Design the axle on which the pallet fork of a watch rocks, 7 degrees each way, five times a second.

Heights count from the upper face of the lower jewel:
- The upper jewel's lower face is at 0.8 mm. Both jewels have 0.2 mm holes and are 0.35 mm thick.
- The fork is 0.2 mm thick, with its underside at 0.48 and a 0.5 mm hole. It must stay fast and square on the axle. Its steel is tempered so that it can yield a little.
- End play: 0.02 to 0.10 mm.

In a 1 m fall, take 3,000 g on the fork's 10 mg: 0.3 N sideways, in the worst case all on one pivot. In normal running the load is about a thousandth of a newton, so low friction is what counts. Oil is renewed only at services. 6,000 are needed a year.

Friction calls for thin pivots and the fall for strong ones. At 0.19 mm, with all 0.3 N at the far end of a 0.38 mm pivot, the bending stress is 0.3 × 0.38 ÷ (π × 0.19³/32) = 170 MPa. Hardened shaft steel carries that easily, and it takes the polish that a jewel needs. The axle is turned from it already hard, in one holding, so both pivots share an axis and no later hardening can warp them.

Between the shoulders it measures 0.74 mm, which leaves 0.06 mm of end play.

The fork goes on from below. A 0.49 mm pilot centres it, then a 0.51 mm seat grips its 0.5 mm hole. A collar of 0.8 mm stops it at the right height and holds it square. Holes this small scatter by more than 0.01 mm, so arbors and forks are sorted by gauge and paired.

CAD program (FreeCAD, mm):

```python
"""Pallet arbor. z = 0 lies 1.4 above the upper face of the lower jewel."""

import FreeCAD as App
import Part
from FreeCAD import Vector

PLAY = 0.03
SHAKE = 0.01  # side play of the pivots in their jewels and of the pilot in the fork
FINE = 0.01  # pressed under 0.6: the holes scatter by more, so these pairs are sorted by gauge first
SHALLOW = -0.6
DEEP = -1.4
JEWEL_T = 0.35
PIVOT_HOLE = 0.2
PIVOT_D = PIVOT_HOLE - SHAKE
LOW_SHOULDER = DEEP + PLAY
LOW_END = DEEP - JEWEL_T
FORK_BORE = 0.5
FORK_Z = -0.92
FORK_T = 0.2
PALLET_ARBOR = [(PIVOT_D, LOW_END), (FORK_BORE - SHAKE, LOW_SHOULDER), (FORK_BORE + FINE, FORK_Z), (0.8, FORK_Z + FORK_T), (PIVOT_D, SHALLOW - PLAY), (0, SHALLOW + JEWEL_T)]


def cylinders_of(steps):
    return [Part.makeCylinder(d / 2, high - low, Vector(0, 0, low)) for (d, low), (_, high) in zip(steps, steps[1:])]


cylinders = cylinders_of(PALLET_ARBOR)

result = cylinders[0].multiFuse(cylinders[1:]).removeSplitter()
Part.show(result)
```
